- Carries one ball slide of a waste drawer in a robot's cabinet. One is needed on each side.
- Datum: the front mounting screw, at the top of the boss it stands on. x runs to the rear.
- Mounting: M6 screws at x = 0 and 250, on bosses 30 mm wide.
- Slide: 305 x 35 mm. Its back is upright, 16.5 mm outboard of the screws, and its axis is 66 mm up. Its M4 screws come from the drawer's side at x = -29 and 195.
- The drawer's own screws are driven from outside at x = -69 and 83, at the slide's height.
- Room: the bosses stand in a tray, whose walls leave x = -94.5 to 259.5 at the datum's height.
- Load on each side: half of a 4 kg drawer, and 50 N from a hand on its front, 337 mm ahead of the datum.
- Damp air. 40 a year.

A foot on bosses and an upright slide make an angle. I laser-cut it from 2 mm 5052-H32, fold it once and leave it bare, as this alloy stands damp air. It is 352 mm long and 83.5 mm high, level with the slide's top. The foot turns inward under the slide to reach the screws.

Left and right would normally be mirror images. I repeat every hole about the middle, so one piece, turned round, serves both sides. The spare holes cost only laser time.

The foot's slots are 8.6 mm long across the drawer, to set the gap between the slides. M4 clinch nuts take the slide's screws, as 2 mm is too thin to tap. Holes of 9 mm let a driver through to the drawer's screws. Four windows of 60 x 28 mm lighten the web.

The hand lifts the rear mounting with 50 x 337/250 = 67 N, which an M6 screw holds easily.

The part in build123d (millimetres):

```python
"""Drawer runner. An angle that carries a slide; the same piece serves both sides.

Drawn as it sits on the right: x runs to the rear, y outboard. The origin is at the middle of its length,
on the slide's back and the bosses' top, so the brief's datum lies at (-83, -16.5, 0).
"""

from build123d import *

SIDES = (-1, 1)  # left, right
CLEAR = {3: 3.4, 4: 4.5, 5: 5.5, 6: 6.6, 8: 9}  # ISO 273 medium
CLINCH = {4: (5.4, 7.9, 2), 5: (6.4, 8.7, 2), 6: (8.7, 11, 4)}  # self-clinching nut: shank, body, height
THIN_T = 2
PROFILE = 30
UPRIGHT_X = 140
RAIL_Z = 556
RAILS_X = (-UPRIGHT_X, UPRIGHT_X - PROFILE)
TRAY_T = 3
SPACER_L = 22
TRAY_Z = RAIL_Z + PROFILE / 2
TRAY_TOP = TRAY_Z + SPACER_L + TRAY_T
TRAY_SCREW_Y = 88
CARRIER_W = 190
SLIDE_Z = 662
SLIDE_H = 35
SLIDE_T = 9.5
SLIDE_TOP = SLIDE_Z + SLIDE_H / 2
RUNNER_X, RUNNER_Y, RUNNER_L, RUNNER_FOOT = -57, CARRIER_W / 2 + SLIDE_T, 352, 28
RUNNER_SCREWS_X, CARRIER_SCREWS_X, ACCESS_D = (RUNNER_X - 112, RUNNER_X + 112), (RUNNER_X - 152, RUNNER_X), 9
FOOT_T = 8


def bosses(points, d, z0, z1, plane=Plane.XY, mode=Mode.ADD):
    with BuildSketch(plane.offset(z0)) as circles:
        with Locations(*points):
            Circle(d / 2)
    extrude(circles.sketch, z1 - z0, dir=plane.z_dir, mode=mode)


def holes(points, d, z0=0, z1=FOOT_T, plane=Plane.XY):
    bosses(points, d, z0, z1, plane, Mode.SUBTRACT)


def slots(points, length, width, z0, z1, angle=0, plane=Plane.XY, mode=Mode.SUBTRACT):
    with BuildSketch(plane.offset(z0)) as ovals:
        with Locations(*points):
            SlotOverall(length, width, rotation=angle)
    extrude(ovals.sketch, z1 - z0, dir=plane.z_dir, mode=mode)


def folded(corners, t, width, plane, r=None):
    """Sheet whose middle runs through the corners in that plane. The inside radius is one thickness unless r is given."""
    start, end = width if isinstance(width, tuple) else (-width / 2, width / 2)
    with BuildSketch(plane.offset(start)) as section:
        with BuildLine():
            FilletPolyline(*corners, radius=(r or t) + t / 2)
        trace(line_width=t)
    extrude(section.sketch, end - start, dir=plane.z_dir)


t, z = THIN_T / 2, SLIDE_Z - TRAY_TOP
with BuildPart() as runner:
    folded([(-RUNNER_FOOT, t), (t, t), (t, SLIDE_TOP - TRAY_TOP)], THIN_T, RUNNER_L, Plane.YZ)
    for side in SIDES:
        slots([(side * (x - RUNNER_X), TRAY_SCREW_Y - RUNNER_Y) for x in RAILS_X], CLEAR[6] + 2, CLEAR[6], 0, THIN_T, 90)
        holes([(side * (x - RUNNER_X), z) for x in CARRIER_SCREWS_X], ACCESS_D, -THIN_T, 0, Plane.XZ)
    holes([(x - RUNNER_X, z) for x in RUNNER_SCREWS_X], CLINCH[4][0], -THIN_T, 0, Plane.XZ)
    slots([(x, 28) for x in (-126, -42, 42, 126)], 60, 28, -THIN_T, 0, plane=Plane.XZ)

result = runner.part
```
